The front number plate of our delivery vehicle is 440 x 140 mm, 1.5 mm aluminium. It needs a backing between it and the painted plastic front panel.

Origin at the plate's centre. The panel is upright from z = -64 to 38; above that it leans back, by 1 mm at z = 74. Its lower edge is at z = -64, and below it the bumper lies several millimetres further back. Seen from above, the panel bows back about 2 mm at y = ±228. Trim strips end at y = ±230, so stay between them.

The backing must keep the plate flat, support it below the panel's edge and frame it visibly. We do not want holes in the panel. It meets washing brushes, rain and -20 to 45 °C. Quantity: 50 a year.

The panel is bowed and stops 6 mm above the plate's lower edge, so the plate needs a flat, stiff piece of its own. I use 5 mm ABS sheet. It is the kind of plastic that bonds well to a painted panel, and at this thickness it carries the overhanging strip at the bottom without help.

The outline is 456 x 156 mm with 8 mm corners. That shows an 8 mm frame round the plate and leaves 2 mm to the trim strips on each side.

It stays flat instead of following the bow. The adhesive is thin in the middle and thicker at the ends, where the panel is 2 mm further back.

It is cut in one pass from pale sheet. Bare ABS yellows and turns brittle in sunlight, so the front and the edges get the same kind of outdoor paint as the panel, in a pale shade, before the plate goes on. There are no holes: the holder is bonded to the panel, and the plate to the holder.

CAD program (CadQuery, mm):

```python
"""Plate holder, drawn flat: x here is the brief's y, and y here is its z. z = 0 lies in the middle of the thickness."""

import cadquery as cq

PLATE_W = 440
PLATE_H = 140
HOLDER_T = 5

result = (
    cq.Workplane("XY")
    .box(PLATE_W + 2 * 8, PLATE_H + 2 * 8, HOLDER_T)
    .edges("|Z")
    .fillet(8)
)
```
